Four short lengthwise members, two at each end, tie a vehicle frame together, and three of them hold the top of a damper. We need 800 a year.

Measure from the inner face of the end crossmember. The next crossmember's face is 415 mm away. Both are 40 mm square, with their tops flush with the deck. The damper's bracket is welded underneath, centred 54 mm from the datum. Its foot is 48.6 mm across and 36 mm along, and its pin lies 30 mm below the member. On the front pair a bridge, 30 mm wide and 40 mm high, butts against the inner side at 115 mm.

The damper pushes or pulls with up to 2.5 kN, 41 degrees from vertical at rest and about 60 at full bump, in the member's lengthwise plane. Some spring load also arrives through the end crossmember, so keep the damper's stress below a third of yield. It lives outdoors.

This is a short beam with a load near one end, so plain rectangular tube will do: S235, 30 × 40 × 2, sawn square to 415 mm and welded between the crossmembers.

The 40 mm height matches the crossmembers. The top is then flush with the deck, and the damper bracket sits level with the frame's underside.

At 41 degrees, the worse end, the damper's 2.5 kN splits into 1.9 kN upright and 1.6 kN lengthwise, the latter 50 mm below the tube's axis. Together they bend the tube with about 100 N m. Its section modulus is about 2.75 cm³, so bending gives 36 MPa. The 1.6 kN along the tube adds about 6 MPa over its 2.5 cm² of steel. That makes about 42 MPa, under the 78 MPa allowed.

The bracket's foot overhangs the 30 mm width by 9 mm on each side, so its welds run along the tube's lower edges. One length serves all four places, with or without a bracket.

The model, in CadQuery:

```python
"""Runner, along y with its middle at the origin and its top toward +z; the end crossmember's inner face is at y = -207.5."""

import cadquery as cq

TUBE = 40
NARROW = (30, TUBE, 2, 4)
END_Y = -120
WIDE_Y = 335


def box_tube(section, length):
    """A length of tube about the y axis."""
    w, h, wall, corner = section
    piece = cq.Workplane("XZ").rect(w, h).extrude(length / 2, both=True).edges("|Y").fillet(corner)
    bore = (
        cq.Workplane("XZ")
        .rect(w - 2 * wall, h - 2 * wall)
        .extrude(length / 2, both=True)
        .edges("|Y")
        .fillet(corner - wall)
    )
    return piece.cut(bore)


result = box_tube(NARROW, WIDE_Y - END_Y - TUBE)
```
